A bought power clip floats on the rear panel of a rack switch to find the rack's busbar. This part guards it, guides it and holds it when it's pulled off the busbar with up to 100 N.

Datum: the clip's middle on the panel's outer face; x across, y rearward, z up, in mm.

- Panel: 3.1 holes at x = ±24.7, z = -12.2 and 9.
- A sliding plate, 32 wide and 2 thick, stands on a floor at z = -20.2 just off the panel. It needs guiding at its sides.
- Clip housing: 26 wide, 34 high, y = 2.3 to 21.7.
- Jaws pass out to the rear: 16.4 wide, 25 high. Beyond y = 23.6, earth plates spread to 24.8. A sense contact 4 wide lies at z = 12 to 14.5.
- Float: 3 each way at rest; 2 each way when risen by 2.
- It goes on over the clip from the rear.
- 2,000 a year.

A hat section does all three jobs: two wings to rivet down, two walls to guide the plate, and a face to hold the clip in. It is laser-cut from 1 mm steel DC01, braked and painted.

The walls stand 32.4 mm apart inside, 0.4 mm more than the plate. The face's inside lies at y = 22, or 0.3 mm behind the housing.

The window is 26 x 30 mm, so the 24.8 mm earth plates pass through as the hood goes on. A notch 8.6 mm wide above it clears the sense contact when the clip rises; there it allows 2.3 mm of float each way.

The price is a small hold on the housing: 2 mm above and below at rest, and only the upper edge at full rise. The 100 N pull needs a test there. The wings' corners are rounded to 4.5 mm.

CAD program (OpenSCAD, mm):

```openscad
// Clip hood. x and y are the brief's; z starts 129 mm lower, so the clip's middle is at CLIP_Z.

$fn = 96;
eps = 0.01;

SIDES = [-1, 1];
SKIN = 1.0;
CLIP_Z = 129;
HOOD_W = 34.4;
HOOD_Z = [109, 149.6];
HOOD_OUT = 23;
HOOD_RIVETS = [for (s = SIDES, z = [116.8, 138]) [s * 24.7, z]];
RIVET_HOLE = 3.1;

half = HOOD_W / 2;
low = HOOD_Z[0];
top = HOOD_Z[1];
wing = 29.8;
wing_top = 144.3;
wing_r = 4.5;
inner = half - SKIN;
margin = 5;

// The space under the sheet, with its bends rounded
module hollow() {
    offset(r = SKIN) offset(delta = -SKIN)
        offset(r = -2 * SKIN) offset(delta = 2 * SKIN)
            union() {
                translate([-inner, -margin])
                    square([2 * inner, HOOD_OUT - SKIN + margin]);
                translate([-wing - margin, -margin])
                    square([2 * (wing + margin), margin]);
            }
}

module hat() {
    intersection() {
        difference() {
            offset(delta = SKIN) hollow();
            hollow();
        }
        translate([-wing, -1]) square([2 * wing, HOOD_OUT + 2]);
    }
}

module rounded_rect(size, r) {
    offset(r = r) square([size[0] - 2 * r, size[1] - 2 * r], center = true);
}

// Cuts an x-z outline through the skin whose outer face is at y
module through_skin(y) {
    translate([0, y + eps, 0])
        rotate([90, 0, 0])
            linear_extrude(SKIN + 2 * eps) children();
}

module wing_corners() {
    for (s = SIDES, edge = [[low, 1], [wing_top, -1]])
        difference() {
            translate([s * wing, edge[0]]) square(2 * wing_r, center = true);
            translate([s * (wing - wing_r), edge[0] + edge[1] * wing_r]) circle(wing_r);
        }
}

module hood() {
    difference() {
        translate([0, 0, low]) linear_extrude(top - low) hat();

        // The wings stop short of the top and have round corners
        translate([-wing - 1, -1, wing_top])
            cube([2 * wing + 2, 3 + 1, top - wing_top + 1]);
        through_skin(SKIN) wing_corners();
    }
}

module window() {
    translate([0, CLIP_Z]) rounded_rect([26, 30], 1);
}

module notch() {
    translate([0, CLIP_Z + 14]) rounded_rect([8.6, 8.8], 1.2);
}

module rivets() {
    for (p = HOOD_RIVETS)
        translate(p) circle(d = RIVET_HOLE);
}

difference() {
    hood();
    through_skin(HOOD_OUT) {
        window();
        notch();
    }
    through_skin(SKIN) rivets();
}
```
